A fibre-aligning positioner has three driven carriages on one straight rail. Design the rail; 40 are needed a year. Heights are in mm from the base plate, y from the centreline.

- Base plate: M4 threads in two rows 23 apart, 14 a row at 40 pitch.
- Carriages: a row 200 long, travelling at least 300. Their 2 mm steel balls, 16 a side bearing in each carriage, run along both sides, centred at y = ±21.1, height 6.3, each between two faces at 90 degrees. Their tunnel is 43.2 wide and 10.1 high.
- Drives: ceramic tips with a 20 mm crown rub along y = -17.3 at height 9.5, pressed with 68 N each.
- Scale: a steel tape, 541 x 11 x 0.3, bonded along the middle with its upper face at 9.4.
- Ends: a stop 6 thick on each, held by M2 screws at y = ±16, height 5.
- Length over the stops: 620 at most. Clean air, 15 to 35 °C.

One bar has to guide the balls, bear the drive tips and carry the scale. It is 542 mm long, just over the tape's length, which leaves the 200 mm row 342 mm of travel.

The balls decide the material. Each tip lifts its carriage against them, and the row nearer the tip takes 68 x 38.4/42.2 = 62 N. At 45 degrees that is 62/16 x √2 = 5.5 N a ball, over a radius of about 0.0334 mm, so the peak pressure is 1.5 x 5.5/(π x 0.0334²) = 2350 MPa, and any preload adds to it. The tips press less hard: each touches over a radius of about 0.193 mm, which gives 1.5 x 68/(π x 0.193²) = 870 MPa. Annealed 440C begins to yield below either. The rail is therefore milled from 440C, hardened in its skin and ground.

The side tracks are 90 degree grooves 1.3 deep. A relief 1 mm wide at the root gives the grinding wheel's edge somewhere to run out. The balls touch 0.7 above and below the centre, clear of it.

All 28 base threads are used. Counterbores 4.5 deep sink the 4 mm screw heads below the carriages and leave 5 mm of steel under them. Their edges stay 1.8 from the middle of the tips' lane. The tape lies in a groove 11.5 wide and 0.4 deep, so it sits 0.1 below the top. Each end has two M2 threads, 6 deep.

The model, in FreeCAD:

```python
"""Rail."""

import FreeCAD as App
import Part
from FreeCAD import Vector

TAP_DEEP = 5
RAIL_L, RAIL_W, RAIL_H, RAIL_CHAMFER = 542, 42, 9.5, 0.7
RAIL_GRID, RAIL_SEAT = (40, 23, 14, 2), (4.5, 8, 4.5)
TRACK_Z, TRACK_DEEP, ROOT_W, ROOT_DEEP = 6.3, 1.3, 1, 1.4  # 90 degree ball tracks with a relieved root
BAND_W, BAND_DEEP = 11.5, 0.4
STOP_SCREWS = [(-16, 5), (16, 5)]


def mirrored(half):
    return [(-x, y) for x, y in half] + half[::-1]


def vee(x, z, deep):
    return [(x, z + deep), (x - deep, z), (x, z - deep)]


def track_root(side):
    x = -RAIL_L / 2
    mouth = side * RAIL_W / 2
    centre = side * (RAIL_W / 2 - ROOT_DEEP + ROOT_W / 2)
    bottom = side * (RAIL_W / 2 - ROOT_DEEP)
    low, high = TRACK_Z - ROOT_W / 2, TRACK_Z + ROOT_W / 2
    edges = [
        Part.LineSegment(Vector(x, mouth, high), Vector(x, centre, high)).toShape(),
        Part.Arc(Vector(x, centre, high), Vector(x, bottom, TRACK_Z), Vector(x, centre, low)).toShape(),
        Part.LineSegment(Vector(x, centre, low), Vector(x, mouth, low)).toShape(),
        Part.LineSegment(Vector(x, mouth, low), Vector(x, mouth, high)).toShape(),
    ]
    return Part.Face(Part.Wire(edges)).extrude(Vector(RAIL_L, 0, 0))


RAIL_SECTION = mirrored([(BAND_W / 2, RAIL_H - BAND_DEEP), (BAND_W / 2, RAIL_H), (RAIL_W / 2 - RAIL_CHAMFER, RAIL_H),
                         (RAIL_W / 2, RAIL_H - RAIL_CHAMFER), *vee(RAIL_W / 2, TRACK_Z, TRACK_DEEP), (RAIL_W / 2, 0)])

points = [Vector(-RAIL_L / 2, y, z) for y, z in RAIL_SECTION]
rail = Part.Face(Part.makePolygon(points + points[:1])).extrude(Vector(RAIL_L, 0, 0))
rail = rail.cut([track_root(-1), track_root(1)])

holes = []
dx, dy, nx, ny = RAIL_GRID
for i in range(nx):
    for j in range(ny):
        x, y = (i - (nx - 1) / 2) * dx, (j - (ny - 1) / 2) * dy
        holes.append(Part.makeCylinder(RAIL_SEAT[0] / 2, RAIL_H, Vector(x, y, 0)))
        holes.append(Part.makeCylinder(RAIL_SEAT[1] / 2, RAIL_SEAT[2], Vector(x, y, RAIL_H - RAIL_SEAT[2])))
for side in (-1, 1):
    for y, z in STOP_SCREWS:
        holes.append(Part.makeCylinder(2 / 2, TAP_DEEP + 1, Vector(side * RAIL_L / 2, y, z), Vector(-side, 0, 0)))
rail = rail.cut(holes).removeSplitter()

result = rail
Part.show(result)
```
